This bracket carries the shoulder joint of a desktop robot arm above its turning hub. From the centre of the horizontal shoulder axis, with y along it, the servo's horn lies against y −21: 22 mm across, four M2 threads on a 16 mm circle and four 2 mm pins between them. The horn's M2.5 centre screw goes in from outside, on a washer 8 mm across. On the other side a 4 mm shoulder screw in the servo's back needs a bearing, 4 x 9 x 4 mm, with its outer face at y 26.5. Outside on that side, at z −15, two cable ties 2.5 mm wide hold the arm's leads: one lead at x 5.5, two side by side at x −4.5. The servo swings between, and the arm comes down from above with its horn on. The hub's top is at z −28.5, with six M3 screws from below on a 30.4 mm circle and, on a 16 mm circle, two 2 mm pins and four M2 screw heads; it lies in a deck opening of 44.5 mm, and the deck's top is at z −26. All torque passes through the horn: 1.4 N m held, 2.77 at stall. The servo may reach 60 °C. Twenty a year.

At 60 °C PLA goes soft, so this is PETG, printed solid and standing on its base.

- Two cheeks, 5.5 mm thick, rise from a hexagonal foot 4 mm thick. Only the horn's cheek takes torque. At its 20.5 mm neck, stall gives 2770 / (5.5 × 20.5² / 6) = 7.2 MPa, which matters because the layers lie across the cheek.
- A buttress inside that cheek stiffens its root. Its top is a saddle of 11.1 mm radius, so the horn drops into place and the arm rests there while it is screwed on.
- Under the foot a 41.5 mm pad reaches down through the deck opening to the hub. Pad and foot make 7.5 mm, enough for M3 inserts in holes 5.2 mm deep.
- The foot runs 1 mm above the deck and covers the opening.
- The bearing's seat opens outward and has a shoulder inside. It is milled after printing, and the pin holes are reamed.

The model, in CadQuery:

```python
"""Shoulder bracket."""

import math
import cadquery as cq

SERVO_FLANGE = 13
SERVO_FACE = 17.75
HORN_D = 22
HORN_FACE = 21
HORN_CIRCLE = 16
WIRE_D = 1.3
TIE_W = 2.5
TIE_T = 1
TIE_BAR_T = 1.6
PLAY, LEAD_IN = 0.3, 0.4
M2_HOLE = 2.3
M2_HEAD = 4.2
INSERT_D = 4
INSERT_HOLE = 5.2
SHOULDER_IDLER = (4, 9, 4)
IDLER_GAP = 0.5
DRIVE_PIN = (2, 8, 2.5)
SEAT_PRESS = 0.03  # interference of the bearing's seat; when the plastic creeps, the seat's shoulder and the screw's head keep the bearing
SHOULDER_IDLER_SEAT = SHOULDER_IDLER[1] - SEAT_PRESS
SHOULDER_Z = 72
HUB_TOP = 43.5
HUB_FLANGE = 41.5
HUB_CIRCLE = 30.4
HUB_SCREWS = 6
BRACKET_Z, BRACKET_T, BRACKET_FLAT, BRACKET_POINT = 47, 4, 13.5, 27
CHEEK_R, CHEEK_NECK = 13, 10
PILOT_D = 8
SADDLE_TOP, SADDLE_KNEE, DOWEL_DEPTH = -6, -15.5, 4
STRAP_T = 5.5
STRAP_OUT = HORN_FACE + STRAP_T
CHEEK_TIES, CHEEK_TIE_Z = (5.5, -4.5), -15


def horn_holes(start=0, count=4, circle=HORN_CIRCLE):
    angles = [math.radians(start + 360 * k / count) for k in range(count)]
    return [(circle / 2 * math.cos(a), circle / 2 * math.sin(a)) for a in angles]


HUB_HOLES = horn_holes(0, HUB_SCREWS, HUB_CIRCLE)
FOUR_PINS, TWO_PINS = horn_holes(45), horn_holes(45, 2)  # drive pins, in the horn's holes between its screws


def turned(*outline):
    """A solid of revolution about z from (radius, z) corners."""
    return cq.Workplane("XZ").polyline(outline).close().revolve(360, (0, 0, 0), (0, 1, 0))


def insert_hole():
    """For a heat-set insert, from z = 0 upward."""
    return turned((0, 0), (INSERT_D / 2 + 0.3, 0), (INSERT_D / 2, 0.3), (INSERT_D / 2, INSERT_HOLE), (0, INSERT_HOLE))


def tie_bar(leads):
    """The width of the bar under a tie: leads lie side by side, their wires two by two."""
    return 2 * WIRE_D * leads + 0.2


def tie_way(x, leads):
    """A U-shaped tunnel under the bearing cheek's face, for a cable tie."""
    gap = TIE_T + 2 * PLAY
    width = TIE_W + 2 * PLAY
    bar = cq.Workplane("XY", origin=(x, STRAP_OUT - TIE_BAR_T, CHEEK_TIE_Z)).box(
        tie_bar(leads), TIE_BAR_T, width, centered=(True, False, True)
    )
    return (
        cq.Workplane("XY", origin=(x, STRAP_OUT - TIE_BAR_T - gap, CHEEK_TIE_Z))
        .box(tie_bar(leads) + 2 * gap, TIE_BAR_T + gap, width, centered=(True, False, True))
        .edges("|Z and <Y")
        .fillet(gap)
        .cut(bar)
    )


foot, pad = BRACKET_Z - SHOULDER_Z, HUB_TOP - SHOULDER_Z
root = foot + BRACKET_T
bracket = (
    cq.Workplane("XY", origin=(0, 0, foot))
    .polyline([
        (BRACKET_POINT, 0), (BRACKET_FLAT, STRAP_OUT), (-BRACKET_FLAT, STRAP_OUT),
        (-BRACKET_POINT, 0), (-BRACKET_FLAT, -STRAP_OUT), (BRACKET_FLAT, -STRAP_OUT),
    ])
    .close()
    .extrude(BRACKET_T)
    .edges("|Z and (>X or <X)")
    .fillet(4)
)

# a pad sunk in the deck, which stiffens the foot out to the cheeks
bracket = bracket.union(cq.Workplane("XY", origin=(0, 0, pad)).circle(HUB_FLANGE / 2).extrude(foot - pad))

for y in (-HORN_FACE, STRAP_OUT):
    cheek = (
        cq.Workplane("XZ", origin=(0, y, 0))
        .circle(CHEEK_R)
        .extrude(STRAP_T)
        .polyline([(-BRACKET_FLAT, root), (BRACKET_FLAT, root), (CHEEK_NECK, -7), (-CHEEK_NECK, -7)])
        .close()
        .extrude(STRAP_T)
    )
    bracket = bracket.union(cheek)

# a buttress inside the horn's cheek; its top is a saddle that the horn drops into
inner = -SERVO_FACE - IDLER_GAP
buttress = (
    cq.Workplane("YZ")
    .polyline([
        (-HORN_FACE, root), (1 - SERVO_FLANGE, root), (inner, SADDLE_KNEE),
        (inner, SADDLE_TOP), (-HORN_FACE, SADDLE_TOP),
    ])
    .close()
    .extrude(CHEEK_NECK, both=True)
)
bracket = bracket.union(buttress)

# lead-in between the cheeks
lead_in = (
    cq.Workplane("YZ")
    .polyline([(-HORN_FACE, HORN_D / 2), (HORN_FACE, HORN_D / 2), (HORN_FACE + 1, CHEEK_R), (-HORN_FACE - 1, CHEEK_R)])
    .close()
    .extrude(CHEEK_R, both=True)
)
bracket = bracket.cut(lead_in)

# the horn's cheek
pilot = turned(
    (0, HORN_FACE), (PILOT_D / 2 + 0.1, HORN_FACE), (PILOT_D / 2 + 0.1, STRAP_OUT - LEAD_IN),
    (PILOT_D / 2 + 0.1 + LEAD_IN, STRAP_OUT), (0, STRAP_OUT),
).rotate((0, 0, 0), (1, 0, 0), 90)
near_face = cq.Workplane("XZ", origin=(0, -STRAP_OUT, 0))
bracket = (
    bracket.cut(cq.Workplane("XZ").circle(HORN_D / 2 + 0.1).extrude(HORN_FACE))
    .cut(pilot)
    .copyWorkplane(near_face)
    .pushPoints(horn_holes())
    .cboreHole(M2_HOLE, M2_HEAD, 2, STRAP_T)
    .copyWorkplane(near_face)
    .pushPoints(FOUR_PINS)
    .hole(DRIVE_PIN[0], STRAP_T)
)

# the bearing's cheek
r, shoulder = SHOULDER_IDLER_SEAT / 2, STRAP_OUT - SHOULDER_IDLER[2]
bearing_seat = turned(
    (0, HORN_FACE), (r - 0.8, HORN_FACE), (r - 0.8, shoulder), (r, shoulder),
    (r, STRAP_OUT - LEAD_IN), (r + LEAD_IN, STRAP_OUT), (0, STRAP_OUT),
).rotate((0, 0, 0), (1, 0, 0), -90)
bracket = bracket.cut(bearing_seat)
for leads, x in enumerate(CHEEK_TIES, 1):
    bracket = bracket.cut(tie_way(x, leads))

# the hub's screws
for x, y in HUB_HOLES:
    bracket = bracket.cut(insert_hole().translate((x, y, pad)))

# room for the heads of the yaw horn's screws
heads = cq.Workplane("XY", origin=(0, 0, pad)).pushPoints(horn_holes()).circle(M2_HEAD / 2).extrude(2.4)
bracket = bracket.cut(heads)

# the yaw horn's drive pins are its dowels
dowel = turned(
    (0, 0), (DRIVE_PIN[0] / 2 + PLAY, 0), (DRIVE_PIN[0] / 2, PLAY),
    (DRIVE_PIN[0] / 2, DOWEL_DEPTH), (0, DOWEL_DEPTH),
)
for x, y in TWO_PINS:
    bracket = bracket.cut(dowel.translate((x, y, pad)))

result = bracket
```
